A caster wheel under the nose of a robotic mower is held from one side only, and this part joins it to its steel arm; it works in wet grass and mud, and 3,000 a year are needed. From the wheel's middle plane, a sealed ball bearing of 10 × 26 × 8 mm sits centred, the wheel's side cover has a 14.8 mm opening between 17.5 and 20 mm, and the 4 mm thick arm begins at 30 mm with a 10 mm hole; on the other side the hollow wheel is closed at 17 mm. The wheel presses with up to 220 N, knocks included, and must come off the arm with a hand tool.

The axle is a cantilever, so the arm's face is where it bends most: 220 N × 30 mm = 6.6 Nm. There I set a 14 mm collar flat against the arm, with a 9.8 mm spigot in the hole. An M6 screw and a wide washer pull the collar tight. The spigot ends 0.5 mm short of the arm's outer face, so the washer clamps the arm and not the axle. Even if the threaded spigot took all the bending alone, it would see about 83 MPa.

The wheel must come off with a hand tool, but the M6 screw is set with thread lock. Were the axle round all over, both could turn together once the clamp slackens, with nothing to hold the axle by. So the collar has two milled flats, 12 mm across, from 22 to 29 mm from the middle plane, where an open spanner reaches between cover and arm and holds the axle while the screw is undone. They leave 3 mm of wall round the thread, against 1.9 mm in the spigot.

The collar runs at 14 mm through the cover's opening, with 0.4 mm all round, and its inner end is the bearing's shoulder. The 10.01 mm journal is a light press fit in the bearing, and a circlip in a 9.6 mm groove keeps it there. The axle ends 7.3 mm past the middle plane, well inside the wheel.

I turn it from 303 stainless, which cuts freely and needs no plating that a bearing fit would have to allow for.

CAD program (build123d, mm):

```python
"""Caster axle. z = 0 in the middle of the wheel."""

import math
from build123d import *

BEARING = (10, 26, 8)  # 6000-2RS
ARM_T = 4
ARM_OUT = 34
COLLAR_D, SPIGOT_D, GROOVE = 14, 8, (9.6, 1.1)  # groove for a circlip DIN 471 10 x 1


def outline(points, at=Plane.XY, grow=0.0):
    """A face from corners (u, v) or (u, v, radius), moved outward by grow."""
    spots = [Vector(*p[:2]) for p in points]
    hand = math.copysign(1, sum(a.cross(b).Z for a, b in zip(spots, spots[1:] + spots[:1])))
    corners = []
    for k, p in enumerate(points):
        a, b = (spots[k] - spots[k - 1]).normalized(), (spots[(k + 1) % len(spots)] - spots[k]).normalized()
        turn = math.atan2(a.cross(b).Z, a.dot(b))
        tip = spots[k] + Vector(a.Y + b.Y, -a.X - b.X) * (hand * grow / (1 + a.dot(b)))
        r = max(p[2] + grow * hand * math.copysign(1, turn), 0.3) if len(p) > 2 else 0
        reach = r * abs(math.tan(turn / 2))
        corners.append((tip - a * reach, tip + (b - a).normalized() * (r / math.cos(turn / 2) - r), tip + b * reach) if r else (tip,))
    edges = []
    for this, following in zip(corners, corners[1:] + corners[:1]):
        edges += [Edge.make_three_point_arc(*this)] if len(this) > 1 else []
        edges += [Edge.make_line(this[-1], following[0])] if (this[-1] - following[0]).length > 1e-6 else []
    return at * Face(Wire(edges))


def spun(points):
    """A section of corners (r, z) or (r, z, radius) for revolving about Z."""
    return outline(points, Plane.XZ)


def turned(points):
    """A piece revolved from its half section."""
    with BuildPart() as piece:
        revolve(spun(points), Axis.Z)
    return piece.part


def grooved(r, z, way=1):
    """Section of a circlip groove that begins at z, and the chamfered end beyond it."""
    return [(r, z), (GROOVE[0] / 2, z), (GROOVE[0] / 2, z + way * GROOVE[1]), (r, z + way * GROOVE[1]), (r, z + way * 2.7), (r - 0.5, z + way * 3.2), (0, z + way * 3.2)]


JOURNAL_R = (BEARING[0] + 0.01) / 2  # m5 in the inner ring
AXLE_SHOULDER, AXLE_THREAD, AXLE_DRILL = ARM_OUT - ARM_T, 12, 16
FLATS_AF, FLATS_ZS = 12, (22, 29)  # two flats on the collar, for an open spanner between the wheel's cover and the arm

s, end = SPIGOT_D / 2 + 0.9, ARM_OUT - 0.5

with BuildPart() as axle:
    add(turned([(0, end - AXLE_DRILL - 1.5), (2.5, end - AXLE_DRILL), (2.5, end - AXLE_THREAD), (3, end - AXLE_THREAD), (3, end), (s - 0.4, end), (s, end - 0.4), (s, AXLE_SHOULDER),
               (COLLAR_D / 2, AXLE_SHOULDER), (COLLAR_D / 2, BEARING[2] / 2), (JOURNAL_R, BEARING[2] / 2), *grooved(JOURNAL_R, -BEARING[2] / 2 - 0.1, -1)]))
    with Locations(*[(0, side * (FLATS_AF / 2 + 1), sum(FLATS_ZS) / 2) for side in (1, -1)]):
        Box(COLLAR_D, 2, FLATS_ZS[1] - FLATS_ZS[0], mode=Mode.SUBTRACT)

result = axle.part
```
